The isolation valve of a plasma cleaner seals with an FKM O-ring, 25 x 3, in the face of a poppet that lifts 8 mm each cycle; a ring that sticks to the seat, or the rush of gas as the valve opens, could pull it out, and this part must keep it in. Measured from the poppet's face, the ring lies against the wall of a round recess, 31.4 across and 2.28 deep, with a blind M4 hole in the middle of its floor; the face's outer rim has to land on a flat seat round a port of 24 bore, and nothing but the ring and that rim may touch the seat. It works in vacuum and in used oxygen, without grease or zinc, and 200 are made a year.

A plain disc would leave a straight-sided groove, and the ring could pop out of it. This disc is a cone, 26.4 across at the face and 21.4 at the recess floor, so with the recess's wall it forms a half dovetail. The mouth is (31.4 - 26.4) / 2 = 2.5 wide, too narrow for the 3 mm cord to slip through. The groove's section is still about 8.0 mm², against 7.1 in the cord, so the squeezed rubber has somewhere to go.

The disc is 2.2 thick in a recess of 2.28. It lies 0.08 below the poppet's face, which matters because it is wider than the port: standing proud, it would meet the seat before the rim did. The disc's thickness and the recess's depth must therefore each be held to ±0.03, which leaves at least 0.02; at the usual ±0.1 for sizes without a tolerance, the disc could stand 0.12 proud. A cylindrical land of 0.2 saves the cone from ending in a knife edge that would cut the ring.

It is turned from 316L in one piece. Its 4.5 hole takes one M4 screw, vented because the hole beneath is blind, and the ring can be changed by undoing it.

The model, in FreeCAD:

```python
"""Seat retainer. Its cone traps the seat's O-ring against the wall of the poppet's recess.
z = 0 is the disc's face toward the seat, 0.08 inside the poppet's face, and z runs to the recess's floor."""

import FreeCAD as App
import Part
from FreeCAD import Vector

CLEAR = {3: 3.4, 4: 4.5, 5: 5.5, 6: 6.6, 8: 9, 10: 11}
RETAINER_D, RETAINER_ROOT, RETAINER_T, RETAINER_LAND = 26.4, 21.4, 2.2, 0.2  # with the recess it forms a dovetail whose mouth is 2.5 wide, for a cord of 3


def turned(*profile):
    """A profile of (radius, z) revolved about z."""
    points = [Vector(r, 0, z) for r, z in profile]
    outline = Part.Face(Part.makePolygon(points + points[:1]))
    return outline.revolve(Vector(0, 0, 0), Vector(0, 0, 1), 360)


hole, lip = CLEAR[4] / 2, RETAINER_D / 2
retainer = turned((hole, 0), (lip, 0), (lip, RETAINER_LAND), (RETAINER_ROOT / 2, RETAINER_T), (hole, RETAINER_T))

result = retainer
Part.show(result)
```
